The cell of a ball-shaped flying toy slides out of the ball's back in a carrier that a child handles. Datum: the ball's upright axis and its seam plane, y forward.
- Ball: radius 29.3 mm, centre 3 mm under the seam, underside flat at 28 mm under the seam. Opening: 25.3 mm wide, from the seam to 21.15 mm under it. The carrier closes it flush and lets air into the ball.
- Rails: tops 12.7 mm under the seam, at x = ±7.5. Runners above: 0.05 mm under the seam. End stops: y = 22.4. Four upright screw tubes at x and y = ±14.6, 5.1 mm thick at the seam and 5.3 mm at the rails' tops.
- Catch: a fixed rib from y = -3.5 to -2.1, its top 21.1 mm under the seam. A thumb slot, 11 mm wide, lies behind it.
- Contents: cell 32 x 20 x 9 mm on 0.5 mm tape, and a socket 6.5 x 4.3 x 4.4 mm, 3.6 mm under the seam, which meets fixed blades from the front. A 1.15 mm lid goes on top.
- A hard landing pulls with 2.5 N. Release: under 5 N.
- 100,000 a year.

One ABS moulding serves as box, latch and a piece of the ball's skin. The box is 23.6 mm wide and 40.6 mm long with 1 mm walls, and rides 0.1 mm over the rails. It leaves 0.8 mm over the cell. Shoulders behind the socket take the push of the blades, so the cell doesn't.

The latch is a tongue 7 mm wide under the box, tapering from 1.3 to 1 mm. It runs forward from the panel's foot, so a pull on the pack loads it in tension. Its square barb overlaps the rib by 0.7 mm. About 3 N on its two ridges should lift it clear, to be tested; that bends the root at 3 x 9.2 / 1.97 = 14 MPa. A keel under the floor stops an eager thumb soon after.

Three slots in the panel let air in. One slide forms them, and another the gap over the tongue.

The part in FreeCAD (millimetres):

```python
"""Battery tray."""

import math
import FreeCAD as App
import Part
from FreeCAD import Vector

DRAFT = 0.7  # degrees, on bosses, ribs and bores
PLAY = 0.1  # between moulded pieces that only locate each other
BALL_R = 29.3
BALL_DROP = 3.0  # the ball's centre, under the seam
BELLY = 28.0  # flat underside
PACK_HALF, PACK_LOW, PACK_GAP = 12.5, 21.0, 0.15  # its end panel in the ball
LATCH_W, LATCH_T, LATCH_TIP, BARB_Y, BARB = 7.0, (1.3, 1.0), 1.0, -2.0, 0.8  # a tapered tongue under the pack, with a square-backed barb
PRESS_Y = (-9.9, -7.5)
PRESS_LOW = 26.8
KEEL_Y, KEEL_T, KEEL_GAP = -7.0, 1.0, 0.75  # a keel under the floor stops the tongue once its barb is clear
VENTS, VENT_PITCH, VENT_W, VENT_H, VENT_Z = 3, 2.1, 1.0, 2.6, -5.8
TRAY_HALF = 11.8
TRAY_BACK = -18.2
TRAY_NOSE = 22.4
TRAY_FLOOR = -12.6
TRAY_TOP = -1.3
TRAY_WALL = 1.0
JACK_W = 6.5
JACK_L = 4.5
JACK_H = 4.4
JACK_Z = -3.6
JACK_SHOULDER = 0.9  # the cradle reaches so far behind the socket on each side, and takes the plug's push


def lean(height, draft=DRAFT):
    return abs(height) * math.tan(math.radians(draft))


def prism(*rings):
    """A solid through closed rings of points, ruled from each to the next."""
    wires = [Part.makePolygon([Vector(*point) for point in ring + ring[:1]]) for ring in rings]
    return Part.makeLoft(wires, True, True)


def rib(x0, x1, y0, y1, tip, root, draft=DRAFT):
    """An upright block with that plan at the height tip, which widens by its draft toward the height root."""
    (x0, x1), (y0, y1), grow = sorted((x0, x1)), sorted((y0, y1)), lean(root - tip, draft)
    low, high = sorted((tip, root))
    a, b = (0, grow) if root > tip else (grow, 0)  # growth at the bottom and at the top
    # a wedge tapers along its y, so it is made lying down and then stood up
    wedge = Part.makeWedge(x0 - a, low, -y1 - a, -y1 - b, x0 - b, x1 + a, high, -y0 + a, -y0 + b, x1 + b)
    return wedge.rotated(Vector(0, 0, 0), Vector(1, 0, 0), 90)


def ball_body(wall=0.0):
    """The ball's lower half; with wall, the room inside it."""
    rim = math.sqrt(BALL_R ** 2 - BALL_DROP ** 2) - wall
    # a cone of 1 degree leads from the seam into the sphere
    radius = rim * math.cos(math.radians(1)) - BALL_DROP * math.sin(math.radians(1))

    def on_ball(degrees):
        angle = math.radians(degrees)
        return Vector(0, radius * math.cos(angle), radius * math.sin(angle) - BALL_DROP)

    waist = on_ball(-1)
    heel = Vector(0, math.sqrt(radius ** 2 - (BELLY - wall - BALL_DROP) ** 2), wall - BELLY)
    arc = Part.Arc(waist, on_ball(-30), heel).toShape()
    lines = Part.makePolygon([heel, Vector(0, 0, wall - BELLY), Vector(0, 0, 0), Vector(0, rim, 0), waist])
    profile = Part.Face(Part.Wire([arc] + lines.Edges))
    return profile.revolve(Vector(0, 0, 0), Vector(0, 0, 1), 360)


def vent_cores():
    cores = []
    for i in range(VENTS):
        x = (i - (VENTS - 1) / 2) * VENT_PITCH
        core = Part.makeBox(VENT_W, 12, VENT_H, Vector(x - VENT_W / 2, 3 - BALL_R - 12, VENT_Z - VENT_H / 2))
        cores.append(core.makeFillet(0.3, [e for e in core.Edges if abs(e.Length - 12) < 1e-6]))
    return cores


def tapered(x, y0, y1, low, high):
    """A block from -x to x at the seam, narrowed by its draft toward the bottom."""
    ring = lambda z: [(-x + lean(z), y0, z), (x - lean(z), y0, z), (x - lean(z), y1 - lean(z), z), (-x + lean(z), y1 - lean(z), z)]
    return prism(ring(low), ring(high))


def tray_rooms():
    """The cell's closed room with the socket's cradle standing in it, and the well behind the end panel, through which the vents air the ball."""
    inner, nose = TRAY_HALF - TRAY_WALL, TRAY_NOSE - TRAY_WALL
    side, back = JACK_W / 2 + PLAY, nose - JACK_L - PLAY
    cell_room = rib(-inner + 0.15, inner - 0.15, TRAY_BACK + TRAY_WALL + 0.1, nose - 0.15, TRAY_FLOOR + TRAY_WALL, 0.5)
    for hand in (1, -1):
        cell_room = cell_room.cut(rib(hand * side, hand * (side + TRAY_WALL), back - TRAY_WALL, TRAY_NOSE, TRAY_TOP, TRAY_FLOOR, 0.5))
        cell_room = cell_room.cut(rib(hand * (JACK_W / 2 - JACK_SHOULDER), hand * (side + TRAY_WALL), back - TRAY_WALL, back, TRAY_TOP, TRAY_FLOOR, 0.5))
    cell_room = cell_room.cut(rib(-0.45, 0.45, nose - JACK_L + 0.5, TRAY_NOSE, JACK_Z - JACK_H / 2, TRAY_FLOOR))
    well = rib(TRAY_WALL + 0.3 - PACK_HALF, PACK_HALF - TRAY_WALL - 0.3, -BALL_R, TRAY_BACK - 0.4, TRAY_WALL - PACK_LOW, 0.5)
    well = well.common(ball_body(TRAY_WALL))
    return [cell_room.removeSplitter(), well]


def blade_notch():
    """Lets the plug's blades through to the socket, with a chamfer at its mouth."""
    ring = lambda y, e: [(u * (JACK_W / 2 - 0.7 + e + grow), y, z) for u, z, grow in ((-1, JACK_Z - 1.5 - e, 0), (1, JACK_Z - 1.5 - e, 0), (1, 0.5, 0.07), (-1, 0.5, 0.07))]
    return prism(ring(TRAY_NOSE - 1.6, 0), ring(TRAY_NOSE - 0.55, 0), ring(TRAY_NOSE + 0.2, 0.75))


def latch_gap(end):
    """The room between the latch and a thin wedge under the floor, both drafted for the slide that forms it; as (y, z) up to y = end."""
    root, (thick, thin) = TRAY_BACK + 0.3, LATCH_T
    return [(root, thick - PACK_LOW), (end, thick - PACK_LOW + (thin - thick) * (end - root) / (LATCH_TIP - root)),
            (end, TRAY_FLOOR + lean(TRAY_NOSE - root, 0.6) * (end - TRAY_NOSE + 1) / (TRAY_NOSE - root)), (root, TRAY_FLOOR - lean(TRAY_NOSE - 1 - root, 0.6))]


def latch():
    """It runs forward from the panel's foot, so a pull loads it in tension; 3 N on the ridges lifts the barb clear."""
    (root, tip), (nose, heel) = latch_gap(LATCH_TIP)[:2], latch_gap(TRAY_NOSE - 1)[2:]

    def plate(*points):
        outline = [Vector(-LATCH_W / 2, y, z) for y, z in points + points[:1]]
        return Part.Face(Part.makePolygon(outline)).extrude(Vector(LATCH_W, 0, 0))

    tongue = plate(root, (root[0], -PACK_LOW), (BARB_Y, -PACK_LOW), (BARB_Y, -PACK_LOW - BARB), (BARB_Y + 0.6, -PACK_LOW - BARB), (LATCH_TIP, 0.1 - PACK_LOW), tip)
    wedge = plate(heel, nose, (heel[0], TRAY_FLOOR))
    ridges = [rib(0.1 - LATCH_W / 2, LATCH_W / 2 - 0.1, y - 0.5, y + 0.5, -PRESS_LOW, -PACK_LOW) for y in PRESS_Y]
    return [tongue.multiFuse(ridges), wedge]


def latch_keel():
    """The tongue's stop, drafted for the same slide."""
    (root, _), (end, tongue) = latch_gap(KEEL_Y)[:2]
    keel = rib(-KEEL_T / 2, KEEL_T / 2, tongue + KEEL_GAP, TRAY_FLOOR, -end, -root)
    return keel.rotated(Vector(0, 0, 0), Vector(1, 0, 0), 90)


panel = ball_body().common(tapered(PACK_HALF, -BALL_R - 1, TRAY_BACK + 0.8, -PACK_LOW, -PACK_GAP))
tray = panel.fuse(tapered(TRAY_HALF, TRAY_BACK, TRAY_NOSE, TRAY_FLOOR, TRAY_TOP))
tray = tray.multiFuse(latch() + [latch_keel()]).removeSplitter()
for room in tray_rooms() + vent_cores():
    tray = tray.cut(room)
tray = tray.cut(blade_notch())

result = tray.removeSplitter()
Part.show(result)
```
